Two controllers sit one above the other at the head of a 389 mm wide clean-room cabinet, and this panel frames their keypads and carries two key switches and two buzzers. From the middle of the 2 mm seam below it and the cabinet's centre line, right positive, the 238 × 74 mm keypads are centred at x −32, heights 72 and 184 mm; the switches at x 112, heights 54 and 166; the buzzers at x 143, heights 90 and 202; and the cabinet ends at 254. It hangs on two M6 bosses at x ±171.8, height 127, with its face 12.7 mm before them, on bushes with an 8 × 5.1 mm neck and 15.9 × 1.5 mm flange that leave it 2 mm of sideways float; the 22 mm switches and buzzers clamp 6 mm of panel with nuts 30 mm over the corners, and 150 panels are needed yearly.

Eight openings in a flat plate suit a router, so I cut the panel from 12.7 mm polypropylene sheet, with no mould and no paint. It measures 389 by 253 mm.

The two windows are 240 by 76 mm, 1 mm larger than the keypads all round. They leave a 36 mm bar between them. Their front edges are rounded 4 mm, the outer edges 3 mm.

The sheet is too thick for switches that clamp 6 mm. A 36 mm well, 6.7 mm deep, is therefore cut behind each 22.5 mm hole. It leaves 6 mm to clamp and 3 mm round the nut's corners. The key switches' wells come within 6 mm of the windows.

Both mounting holes are level slots, 12 by 8.2 mm. They fix the height to 0.1 mm and let the panel float 2 mm sideways. The 20 mm counterbores leave a 5 mm seat under the 5.1 mm necks, so that the screws don't pinch the plastic.

The model, in build123d:

```python
"""Control panel. y = 254 is the middle of the seam below it, and z runs from its back to its face."""

from build123d import *

WIDTH = 389
SHELL_T = 9.5
FRONT_T = 12.7
INSIDE = WIDTH / 2 - SHELL_T
SHELL_PLAY = 0.5  # between each side and the frame
PANEL_TOP, SEAM, PANEL_EDGE, PANEL_SEAT, PANEL_SINK = 254, 2, 3, 5, 20
PANEL_HOLE = 12
PANEL_SLOT_W = 8.2
CONTROL_H = 254
TUBE = 25.4
POST_X = INSIDE - SHELL_PLAY - TUBE / 2
CONTROL_SCREW_Y = 381
DECK_Y = (284, 396)
OPENING_EDGE = 4
BUTTON_HOLE = 22.5
NUT_WELL = 36
SWITCH_GRIP = 6
NUT_WELL_DEPTH = FRONT_T - SWITCH_GRIP
CONTROL_X = -32
CUTOUT = (240, 76)
CUTOUT_Y = 42
KEY_SWITCH_X, BUZZER_X = 112, 143
CONTROL_RISE = 18  # key switch below, buzzer above the middle of a controller
UP = (Align.CENTER, Align.CENTER, Align.MIN)


def outline(points, plane=Plane.XY):
    """A sketch through points (u, v) or (u, v, corner radius)."""
    with BuildSketch(plane) as sketch:
        Polygon(*[p[:2] for p in points], align=None)
        for p in points:
            if len(p) > 2:
                fillet(sketch.vertices().sort_by_distance((*p[:2], 0))[0], p[2])
    return sketch.sketch


def plate(points, t, z=0, plane=Plane.XY, mode=Mode.ADD):
    extrude(outline(points, plane.offset(z)), t, dir=plane.z_dir, mode=mode)


def rectangle(xs, ys, r=None):
    return [(x, y, r) if r else (x, y) for x, y in ((xs[0], ys[0]), (xs[1], ys[0]), (xs[1], ys[1]), (xs[0], ys[1]))]


def about(size, middle=0):
    return middle - size / 2, middle + size / 2


def block(xs, ys, zs, mode=Mode.ADD):
    with Locations((sum(xs) / 2, sum(ys) / 2, sum(zs) / 2)):
        Box(xs[1] - xs[0], ys[1] - ys[0], zs[1] - zs[0], mode=mode)


def holes(d, points, z0, z1):
    with Locations(*[(x, y, z0) for x, y in points]):
        Cylinder(d / 2, z1 - z0, align=UP, mode=Mode.SUBTRACT)


def slots(points, length, width, plane, depth, angle=90):
    with BuildSketch(plane) as sketch:
        with Locations(*points):
            SlotOverall(length, width, rotation=angle)
    extrude(sketch.sketch, depth, mode=Mode.SUBTRACT)


def front_panel(y0, y1, screws):
    """The top pair of bushes gets level slots, any lower pair round holes; this panel has one pair."""
    block(about(WIDTH), (y0 + SEAM / 2, y1 - SEAM / 2), (0, FRONT_T))
    fillet(faces().sort_by(Axis.Z)[-1].edges(), PANEL_EDGE)
    points = [(x, y) for y in screws for x in (-POST_X, POST_X)]
    slots(points[-2:], PANEL_HOLE, PANEL_SLOT_W, Plane.XY, FRONT_T, 0)
    for lower in points[:-2]:
        holes(PANEL_HOLE, [lower], 0, FRONT_T)
    holes(PANEL_SINK, points, PANEL_SEAT, FRONT_T)


CONTROLS = [[(x, y + CUTOUT_Y + rise) for y in DECK_Y] for x, rise in ((KEY_SWITCH_X, -CONTROL_RISE), (BUZZER_X, CONTROL_RISE))]

with BuildPart() as p:
    front_panel(PANEL_TOP, PANEL_TOP + CONTROL_H + SEAM / 2, [CONTROL_SCREW_Y])
    for y in DECK_Y:
        plate(rectangle(about(CUTOUT[0], CONTROL_X), about(CUTOUT[1], y + CUTOUT_Y), 6), FRONT_T, mode=Mode.SUBTRACT)
    fillet([e for w in p.faces().sort_by(Axis.Z)[-1].inner_wires() if w.length > CUTOUT[0] for e in w.edges()], OPENING_EDGE)
    holes(BUTTON_HOLE, CONTROLS[0] + CONTROLS[1], 0, FRONT_T)
    holes(NUT_WELL, CONTROLS[0] + CONTROLS[1], 0, NUT_WELL_DEPTH)

result = p.part
```
